- One of two side plates of the arm that presses a heater down. Positions are from the arm's pivot with the press shut, as forward / up in mm.
- Pivot, 0 / 0: a bush 14 mm outside, 6 mm long.
- Link shaft, 219 / 104: 12 mm bore. Strut's ball stud, 114 / 104: M8.
- Cross pieces between the plates: a bridge, 231 to 285 forward, 97 to 109 up; a stop bar, 163 to 193 forward, 107 to 117 up.
- The closing lever moves in the same plane; its lowest point is nearly 122 up.
- Load on each plate at full force: 1 kN up at 268 forward. The link pushes 1.48 kN forward and 0.52 kN down; the pivot answers with 1.48 kN rearward and 0.48 kN down.
- The arm swings 26 degrees.
- 6,000 a year.

Bending is worst where the plate turns from the rising leg to the level one: 1.48 x 104 - 0.48 x 114 = 99 Nm. The strut's stud hole lies at that same spot.

I use 6 mm S355, the bush's length, in a band 26 mm wide. At the crank I let it grow to 28 mm by using two curves: a tight one outside, and a gentle one inside with a 37 mm edge radius. Through the 9 mm hole the bending stress is then about 147 MPa, against a yield of 355.

The level leg's top edge is at 117 mm, flush with the stop bar and nearly 5 mm under the lever. The band leaves 6 mm of metal round the bush.

The plate is laser-cut with its pivot holes small. Both plates are welded to the cross pieces and then reamed together, so the bores line up. Powder coat follows with the bores masked.

The model, in OpenSCAD:

```openscad
// Cheek.

$fn = 96;

CLEAR_M8 = 9;
ARM_RISE = 104;
CRANK = -114;
LINK_PIN = -219;
NOSE = -283;
CHEEK_W = 26;
CRANK_RS = [20, 50];
BAR_T = 6;
PIVOT_D = 12;
BUSH_D = 14;

half_w = CHEEK_W / 2;
slope = atan2(ARM_RISE, -CRANK);

// Points of an arc about c, from angle a0 to a1
function arc(c, r, a0, a1) =
    let (n = ceil(abs(a1 - a0) / 360 * $fn))
    [for (i = [0:n]) let (a = a0 + (a1 - a0) * i / n) c + r * [cos(a), sin(a)]];

// Centre of a bend of radius r in the bar's centre line
function bend_centre(r) = [CRANK - r * tan(slope / 2), ARM_RISE - r];

// A bar of even width with round ends
module bar() {
    polygon(concat(
        // tight outside the crank, gentle inside, where the stress is highest
        arc(bend_centre(CRANK_RS[0]), CRANK_RS[0] + half_w, 90 - slope, 90),
        arc([NOSE, ARM_RISE], half_w, 90, 270),
        arc(bend_centre(CRANK_RS[1]), CRANK_RS[1] - half_w, 90, 90 - slope),
        arc([0, 0], half_w, 270 - slope, 450 - slope)
    ));
}

module cheek() {
    rotate([90, 0, 90])
        linear_extrude(BAR_T, center = true)
            difference() {
                bar();
                circle(d = BUSH_D);
                translate([LINK_PIN, ARM_RISE]) circle(d = PIVOT_D);
                translate([CRANK, ARM_RISE]) circle(d = CLEAR_M8);
            }
}

cheek();
```
